Design the part that takes current from a fuse's blade to a cable lug in a 400 A switch. Heights are from its seat; distances run outward from the middle of the switch.

- Blade: 6 mm thick, 25 high, lower edge at height 19, spanning about 34 to 74. It swings in from the front and out again, 800 times.
- The gripping faces start 40 to 41.5 from the middle (IEC 60269-2).
- A separate steel spring presses inward on both sides with 170 N at height 35.5.
- An M6 screw comes up through the seat at 63.5. It must be driven from below, with no nut.
- M10 terminal bolt at 105, 20 Nm. Guide ribs 30.6 apart and a stirrup 4.15 above the seat, from 76 to 84.
- At most 4 A/mm² at 400 A.
- 120,000 a year.

Conductivity calls for ETP copper, and the quantity for a progressive die. Jaws and tail are one 4 mm strip, so there is no joint between them to heat up. It is silver-plated.

The tail is 30 mm wide: 400 / (30 × 4) = 3.3 A/mm². It has an 11 mm hole for the terminal bolt.

The jaws run from 41.5 to 71 mm, which gives 29.5 mm of length on the blade. A jaw joined to the foot over that whole length would be stiff, so the inner part is cut away up to height 31. Each jaw then stands on a neck 15 mm wide, and the two necks together match the tail's section. The spring can press them against the blade.

The tips flare by 30 degrees to a mouth about 13 mm wide, which catches a blade that comes in off centre. The foot is tapped M6, four threads deep. Bends have an inside radius of 3.5 mm.

The model, in OpenSCAD:

```openscad
// Contact.

$fn = 96;

PITCH = 65;
BLADE_T = 6;
SCREW_Y = 63.5;
COPPER = 4;
COPPER_R = 3.5;
TAIL_W = 30;
TAIL_END = 120;
TERMINAL_Y = 105;
TERMINAL_HOLE = 11;  // bar end 30 for an M10 cable lug
JAW_Y = [41.5, 71];  // NH2 base, IEC 60269-2: clips 80 +3 apart
JAW_GAP = BLADE_T - 0.06;  // sized on a blade and drawn so; without it, their spring shuts the jaws to 4.8
JAW_KNEE = 15.5;
JAW_LEAN = 55;
JAW_TOP = 41.5;
FLARE = 30;
FLARE_L = 6.5;
NECK_W = TAIL_W / 2;  // the jaws give at two necks, which together have the tail's section
NECK_TOP = 31;
SCREW_D = 6;
eps = 0.01;

function reversed(points) = [for (i = [len(points) - 1 : -1 : 0]) points[i]];

function both_sides(points) = concat(points, [for (p = reversed(points)) [-p.x, p.y]]);

// Unit normal to the left of the line from a to b.
function normal(a, b) = [a.y - b.y, b.x - a.x] / norm(b - a);

// Arc in the corner b of a line with bends of radius r, shifted to the left by d.
function bend(a, b, c, r, d) =
    let (n1 = normal(a, b),
         n2 = normal(b, c),
         turn = sign(cross(b - a, c - b)),
         angle = acos(n1 * n2),
         centre = b + turn * r * (n1 + n2) / (1 + n1 * n2),
         start = atan2(n1.y, n1.x),
         steps = ceil(angle * $fn / 360))
    [for (i = [0 : steps])
        let (w = start + turn * angle * i / steps)
        centre + (d - turn * r) * [cos(w), sin(w)]];

// The whole line with its bends, shifted to the left by d.
function shifted(line, r, d) =
    let (last = len(line) - 1)
    concat(
        [line[0] + d * normal(line[0], line[1])],
        [for (i = [1 : last - 1]) each bend(line[i - 1], line[i], line[i + 1], r, d)],
        [line[last] + d * normal(line[last - 1], line[last])]
    );

// Corners of the middle line of one jaw, from the foot to the flared tip.
function jaw_line() =
    let (foot = TAIL_W / 2 + COPPER_R + COPPER / 2,
         grip = (JAW_GAP + COPPER) / 2)
    [
        [foot, COPPER / 2],
        [foot, JAW_KNEE],
        [grip, JAW_KNEE + (foot - grip) / tan(JAW_LEAN)],
        [grip, JAW_TOP],
        [grip + FLARE_L * sin(FLARE), JAW_TOP + FLARE_L * cos(FLARE)]
    ];

module block(x, y, z) {
    translate([x[0], y[0], z[0]])
        cube([x[1] - x[0], y[1] - y[0], z[1] - z[0]]);
}

// A strip bent to a U with two like legs.
module lyre(line, thickness, radius, y) {
    middle = both_sides(reversed(line));
    r = radius + thickness / 2;
    translate([0, y[1], 0])
        rotate([90, 0, 0])
            linear_extrude(y[1] - y[0])
                polygon(concat(
                    shifted(middle, r, thickness / 2),
                    reversed(shifted(middle, r, -thickness / 2))
                ));
}

module contact() {
    difference() {
        union() {
            difference() {
                lyre(jaw_line(), COPPER, COPPER_R, JAW_Y);
                block([-PITCH / 2, PITCH / 2], [JAW_Y[0] - eps, JAW_Y[1] - NECK_W], [-eps, NECK_TOP]);
            }
            block([-TAIL_W / 2, TAIL_W / 2], [JAW_Y[1] - eps, TAIL_END], [0, COPPER]);
        }
        translate([0, TERMINAL_Y, -eps])
            cylinder(d = TERMINAL_HOLE, h = COPPER + 2 * eps);
        translate([0, SCREW_Y, -eps])
            cylinder(d = SCREW_D, h = COPPER + 2 * eps);
    }
}

contact();
```
